- Lets air into a reagent bottle as the dispenser on it draws liquid, up to 10 mL in about a second, while leaving little opening for vapour.
- It screws level into the back of the valve block. Distances run outward from the block's face.
- Port: thread 8 x 1, 6.1 mm deep; the face round it is 12 mm across.
- Housing: an 11.4 mm hole in a flat pad, 21 mm across, whose outer face is at 9 mm. The housing must not be clamped.
- The laboratory takes the part out for cleaning, without special tools.
- Vapour of ethanol and 20% hydrochloric acid; steam at 121 °C.
- 20,000 a year.

A 1.5 mm hole through the head is enough for the air. At 10 mL/s it flows at 10,000 / 1.77 = 5.7 m/s, and ½ × 1.2 × (5.7 / 0.6)² = 54 Pa is lost, which the pump doesn't notice. Behind the head the bore widens to more than 4 mm.

The stem has a shoulder that seats on the block's face, 9.2 mm under the head. The head therefore stops 0.2 mm short of the housing and covers its hole without clamping it. The 11 mm stem has 0.2 mm a side in that hole.

The thread is 4.5 mm long. With a 4.8 mm bore, about 1 mm of wall is left under its root; it carries only the hand's tightening.

A coin turns the cap by a slot 12 mm long and 2 mm wide in the crowned, 20 mm head.

PP stands the vapours and the steam, and the cap is injection moulded in one piece.

The model, in build123d:

```python
"""Vent cap. Built along z from under its head. Its shoulder seats on the block; air passes through its stem."""

from build123d import *

PLAY = 0.2
VENT_THREAD = 8
PORT_FACE = 17.5
VENT_TIP = 13
VENT_PAD = 26.5
VENT_STEM, VENT_HEAD = 11, VENT_PAD + PLAY
CUT = Mode.SUBTRACT


def upright(reach=0):
    """Sketch plane (radius, height) about an upright axis."""
    return Plane.XZ.offset(reach)


def sketch(plane, *corners):
    """A face through corners (u, v), or (u, v, radius) where they are rounded."""
    with BuildSketch(plane) as face:
        Polygon(*[c[:2] for c in corners], align=None)
        for u, v, radius in (c for c in corners if len(c) == 3):
            fillet(face.vertices().sort_by_distance((u, v, 0))[0], radius)
    return face.sketch


def spin(*corners, on=upright(), mode=Mode.ADD):
    """Revolves a half section."""
    return revolve(sketch(on, *corners), Axis(on.origin, on.y_dir), mode=mode)


r, tip, shoulder = VENT_THREAD / 2, VENT_TIP - VENT_HEAD, PORT_FACE - VENT_HEAD
with BuildPart() as p:
    spin((2.4, tip), (r - 0.4, tip), (r, tip + 0.4), (r, shoulder), (VENT_STEM / 2 - 0.2, shoulder), (VENT_STEM / 2, 0), (10, 0), (10, 1.6, 0.6),
         (5, 2.8, 12), (0.75, 2.8), (0.75, 0), (2.2, 0))
    with BuildSketch(Plane.XY.offset(1.5)):  # coin slot
        Rectangle(12, 2)
    extrude(amount=2, taper=-5, mode=CUT)

result = p.part
```
